The backrest of a folding beach chair stops when its two tubular uprights stand on the seat's side rails, and each needs a foot that closes the tube and protects the rail's paint. Taking the upright's square-cut end as datum, the tube is 19.05 mm outside with a 17.25 mm bore, and a 4.8 mm pin crosses it 15.6 mm up; the rail, a round tube of 19.05 mm, passes below in the plane of the chair's side, tilted 11° from the cut, 3 mm away at the nearer edge. The foot takes up to 460 N at each sitting, among sand and salt water. Assemblers push it in by hand press without looking which way round it is, 400,000 times a year.

Since the plug may go in any way round, a crown cut at a slant would often land on its edge. I make the crown a shallow 11° cone instead: whichever side faces the rail, one line of the cone lies along it. The rim is 3 mm thick, to fill the gap at the nearer edge.

It is moulded in PA6, which is tough and kind to paint. The shank is 11 mm long, so it ends 2.2 mm short of the pin. Its body is 16.25 mm across and carries eight ribs that measure 17.45 mm over their crests, 0.2 mm more than the bore. They crush to take up the tube's tolerance, and a 2 mm lead-in starts them straight.

The shank is cored to a wall of about 1.5 mm, and the core runs 1 mm into the crown, which leaves 3.4 mm at its middle and limits sinking as it cools. The mould parts under the crown. The grip, and wear along the narrow line of contact, are to be tested.

CAD program (CadQuery, mm):

```python
"""Stop plug. Crush ribs grip the upright's bore. The crown is a flat cone, which lies along the seat rail however the plug is turned.

Drawn upside down: Z = 0 is the upright's cut end, and +Z points out of the tube, down to the rail."""

import cadquery as cq
from math import radians, tan

TUBE_D = 19.05
TUBE_R = TUBE_D / 2
BACK_WALL = 0.9
RAIL_ANGLE = 8.5
BACK_LEAN = 19.5
FLANGE_EDGE = 0.8
SHANK_L = 11
STOP_RIM = 3  # nylon between the upright's cut end and the rail
STOP_FLAT = 5  # across the tip of the stop plug's crown
SHANK_PLAY, SHANK_WALL = 0.5, 1.5
CORE_L, CORE_FILLET = SHANK_L + 1, 0.8
RIBS, RIB_W, RIB_LEAD = 8, 1.3, 2
RIB_CRUSH = 0.1  # a side, dry; the nylon swells by half as much again
DRAFT = 1
STOP_TILT = BACK_LEAN - RAIL_ANGLE
STOP_SLOPE = tan(radians(STOP_TILT))

bore = TUBE_R - BACK_WALL
radius, crest = bore - SHANK_PLAY, bore + RIB_CRUSH
edge, tip = [(r, STOP_RIM + (TUBE_R - r) * STOP_SLOPE) for r in (TUBE_R - STOP_RIM * tan(radians(DRAFT)), STOP_FLAT / 2)]

envelope = (
    cq.Workplane("XZ")
    .polyline([(0, 0), (0, -SHANK_L), (radius - SHANK_PLAY, -SHANK_L), (crest, RIB_LEAD - SHANK_L), (crest, 0)])
    .close()
    .revolve(360, (0, 0, 0), (0, 1, 0))
)
ribs = (
    cq.Workplane("XY")
    .polarArray(radius, 0, 360, RIBS)
    .rect(2 * SHANK_WALL, RIB_W)
    .extrude(-SHANK_L, taper=DRAFT)
    .intersect(envelope)
)
shank = cq.Workplane("XY").circle(radius).extrude(-SHANK_L, taper=DRAFT)
crown = (
    cq.Workplane("XZ")
    .polyline([(0, 0), (TUBE_R, 0), edge, tip, (0, tip[1])])
    .close()
    .revolve(360, (0, 0, 0), (0, 1, 0))
    .edges(cq.selectors.RadiusNthSelector(-2))
    .fillet(FLANGE_EDGE)
)
core = (
    cq.Workplane("XY", origin=(0, 0, -SHANK_L))
    .circle(radius - SHANK_WALL)
    .extrude(CORE_L, taper=DRAFT)
    .faces(">Z")
    .edges()
    .fillet(CORE_FILLET)
)

result = shank.union(ribs).union(crown).cut(core)
```
